- Turns a key's quarter turn into the stroke of two lock rods, up and down, and ties the two cabinet doors together at lock height.
- Datum: the lock's axis on the right door.
- The plug ends in a 6 mm square with an M4 screw.
- The rods' flat eyes lie behind this part and turn on shoulder screws with M4 threads. Each rod must cross a 3 mm gap and then engage at least 8.
- Unlocked, both pivots are level with the axis; locked, they stand above and below it.
- The left door's edge is 50 from the axis, and its lip comes to 38. When locked, something must reach behind both. The lip's back is 2.2 in front of this part's front face.
- The right door's back is 3 in front of that face.
- Load: 30 N on the lip. 30,000 a year.

Three arms on one plate do both jobs. Two short arms carry the rod pivots 16 mm from the axis, so a quarter turn moves each rod 16: 3 for the gap and 13 engaged. Locked, the pivots are in line with the rods, so a push on a rod end cannot turn the cam.

The third arm is a tongue at right angles, 60 long. It swings behind the left door and passes its edge by 10.

The plate is 2 mm S235 and the arms are 16 wide. With 30 N at the lip's end, the lever to the tongue's root is 30 mm: 900 / 10.7 = 84 MPa, well under yield. The inner corners are rounded at 3.

Collars drawn towards the door make the pivot threads 3.3 long and use 1.3 of the 3 mm free there. The square hole is 6.2. One die collars, taps and blanks it. Zinc plate suits it better than paint, because the eyes rub on it.

CAD program (CadQuery, mm):

```python
"""Lock cam."""

import cadquery as cq

T_PLATE = 2
M4, COLLAR = 4, 1.3              # thread, height of a drawn collar
SQUARE = 6
CRANK = 16
TONGUE = 60
CAM_W = 16


def tap(body, t, seats):
    """M4 threads in collars drawn from the sheet."""
    collars = cq.Workplane("XY").pushPoints(seats).circle((M4 + t) / 2).extrude(COLLAR)
    threads = (
        cq.Workplane("XY", origin=(0, 0, -t))
        .pushPoints(seats)
        .circle(M4 / 2)
        .extrude(t + COLLAR)
    )
    return body.union(collars).cut(threads)


tongue = (
    cq.Workplane("XY")
    .moveTo(-CAM_W / 2, 0)
    .lineTo(-CAM_W / 2, TONGUE - CAM_W / 2)
    .threePointArc((0, TONGUE), (CAM_W / 2, TONGUE - CAM_W / 2))
    .lineTo(CAM_W / 2, 0)
    .close()
    .extrude(-T_PLATE)
)

cam = (
    cq.Workplane("XY")
    .slot2D(2 * CRANK + CAM_W, CAM_W)
    .extrude(-T_PLATE)
    .union(tongue)
    .edges("|Z")
    .edges(cq.selectors.BoxSelector(
        (-CAM_W / 2 - 1, CAM_W / 2 - 1, -T_PLATE),
        (CAM_W / 2 + 1, CAM_W / 2 + 1, 0),
    ))
    .fillet(3)
)
cam = cam.cut(cq.Workplane("XY").rect(SQUARE + 0.2, SQUARE + 0.2).extrude(-T_PLATE))
cam = tap(cam, T_PLATE, [(k * CRANK, 0) for k in (-1, 1)])

result = cam
```
